- Leads cooled, compressed air from a generator's charge cooler to the throttle of its 6.2 L engine.
- Datum: the end of the throttle's tube, 63.5 mm outside, pointing sideways. The cooler's stub, also 63.5 mm, ends 470 mm forward and 235 mm outward at the same height, and points back toward the engine.
- Rubber hoses join both ends, and each laps 35 mm onto the pipe. Leave 10 mm between tube ends at the throttle and 60 mm at the cooler, where a humped hose takes the engine's shake.
- A separate bead ring, 63.6 mm in the bore, slips over each pipe end and is welded on.
- Only the hoses carry the pipe.
- Air: 1 bar above atmosphere, 0.093 m³/s at 1,800 rpm (0.0062 x 15).
- 1,200 a year.

The two mouths stand at right angles and at one height, so a single 90° bend joins them. It is a smooth bore with no joint inside.

The pipe hangs on its hoses and shakes with the engine, so weight counts. Aluminium at 2.5 wall comes to about 0.7 kg, where steel of the same wall would be 2.1. Pressure hardly loads it: 0.1 x 58.5 / (2 x 2.5) = 1.2 MPa. The wall serves the bend and the bead rings' welds.

The centre-line radius is 160. That stretches the outside of the bend by 31.75 / 160 = 20 %, which is why I order 6061 in the softer T4 state; T6 would be likely to crack. A mandrel keeps the bore round.

The legs, measured to the corner, are 225 and 410. After the bend, 65 stays straight at the throttle end and 250 at the cooler end, so both hoses sit on straight, round tube. The 58.5 bore passes the air at about 35 m/s.

The model, in build123d:

```python
"""Cold charge pipe.

The origin is on the crankshaft's axis, at the face of the flywheel housing; x runs forward, y outward and z up.
The end of the throttle's tube lies at (420, 130, 490).
"""

from build123d import *

CUT = Mode.SUBTRACT
BOTH = (-1, 1)
SEAM_X = 2795  # front face of the cooler's frame, from the generator's rear end
SAE_X = 1560
COMPRESSOR_X = -90
CHARGE_D = 63.5
CHARGE_Y = 365
CHARGE_Z = 490
CHARGE_STUB = 130
THROTTLE_X = 420
CHARGE_TUBE = (CHARGE_D, 160, 2.5)  # diameter, bend radius, wall
SLEEVE_GAP = 10
HUMP_GAP = 60
PACK_L = 300
PACK_X = SEAM_X - PACK_L / 2
STUB_X = -195
STUB_END = PACK_X + STUB_X - SAE_X


def piped(points, d, radius, bore=0, mode=Mode.ADD):
    """A tube along straights that meet at the points, bent to a centre-line radius."""
    with BuildLine() as line:
        FilletPolyline(*points, radius=radius)
    with BuildSketch(Plane(Vector(points[0]), z_dir=Vector(points[1]) - Vector(points[0]))) as section:
        Circle(d / 2)
        if bore:
            Circle(bore / 2, mode=CUT)
    sweep(section.sketch, line.wire(), mode=mode)


def bent_tube(points, d, radius, wall):
    with BuildPart() as part:
        piped(points, d, radius, d - 2 * wall)
    return part.part


HOT_PIPE, COLD_PIPE = ([(x, s * (CHARGE_STUB + SLEEVE_GAP), CHARGE_Z), (x, s * CHARGE_Y, CHARGE_Z), (STUB_END - HUMP_GAP, s * CHARGE_Y, CHARGE_Z)]
                       for x, s in zip((COMPRESSOR_X, THROTTLE_X), BOTH))

result = bent_tube(COLD_PIPE, *CHARGE_TUBE)
```
